The fuselage of our survey aircraft is glued together from thin shells, and the rear joint needs a frame that lines up its two halves. Take y from the centre line and z from the belly.

At the joint the shells are 96 mm wide and 99 mm high, with 1.3 mm walls; above z 75 they draw in to a narrow crown. Each half can house 1.5 mm of the frame's thickness. Two 6 mm carbon tubes pass at y ±36, z 40 and must be free to slide. Two aerials with 7 mm collars point aft at y ±27, z 43. Cooling air flows aft through the frame to a 14 mm outlet.

The fin puts up to 12 N sideways on the tail, 0.3 m behind the joint. The air can be damp. Quantity: 30 a year.

Two rebates of 1.5 mm make a 3 mm frame. It is flat and lightly loaded: 12 N x 0.3 m is 3.6 N m, or about 45 N on each side of an 80 mm wide joint. Laser-cut plywood is stiff enough, takes glue well and needs no tool. Varnish keeps out the damp.

The outline is 86 mm wide and stands inside the shells all round. It narrows toward the top, as they do, and its corners have 12 mm radii.

The holes are 0.3 mm larger than what goes through them, so the tubes slide and the collars go in by hand. About 2.7 mm of wood remains between each tube and the aerial beside it, which is the thinnest place.

The window is 38 x 56 mm. It stops 4.35 mm short of the aerial holes, and its 2,000 mm² is many times the 154 mm² of the air outlet.

The part in FreeCAD (millimetres):

```python
"""Rear bulkhead, drawn flat: y runs along the program's x, and z along its y.

Heights here count from 9 mm below the belly, so each is 9 more than the brief's z."""

import FreeCAD as App
import Part
from FreeCAD import Vector

SLIDE = 0.3  # on the diameter of a printed or laser-cut bore: running play, or room for glue
PLY = 3
REAR_FRAME = [(17, 16), (34, 28), (43, 47), (43, 78), (22, 95)]  # half outline of a bulkhead: y, z
REAR_WINDOW = (38, 28, 84)
LONGERON_Y = 36
LONGERON_Z = 49
LONGERON_D = 6
AERIAL_Y = 27
AERIAL_Z = 52
AERIAL_COLLAR = 7


def round_corners(plate, radius):
    """Round the upright edges of a flat plate."""
    return plate.makeFillet(radius, [e for e in plate.Edges if e.BoundBox.ZLength > PLY / 2])


def frame_outline(half):
    """A bulkhead's outline, in y and z, as a solid plate."""
    points = [Vector(y, z, 0) for y, z in half]
    points += [Vector(-y, z, 0) for y, z in half[::-1]]
    outline = Part.Face(Part.makePolygon(points + points[:1]))
    return round_corners(outline.extrude(Vector(0, 0, PLY)), 12)


half = REAR_FRAME
window = REAR_WINDOW
holes = [(AERIAL_Y, AERIAL_Z, AERIAL_COLLAR)]

width, z0, z1 = window
frame = frame_outline(half)
opening = Part.makeBox(width, z1 - z0, PLY, Vector(-width / 2, z0, 0))
cutters = [round_corners(opening, 12)]
for y, z, d in ((LONGERON_Y, LONGERON_Z, LONGERON_D), *holes):
    for side in (y, -y):
        cutters.append(Part.makeCylinder((d + SLIDE) / 2, PLY, Vector(side, z, 0)))

result = frame.cut(cutters)
Part.show(result)
```
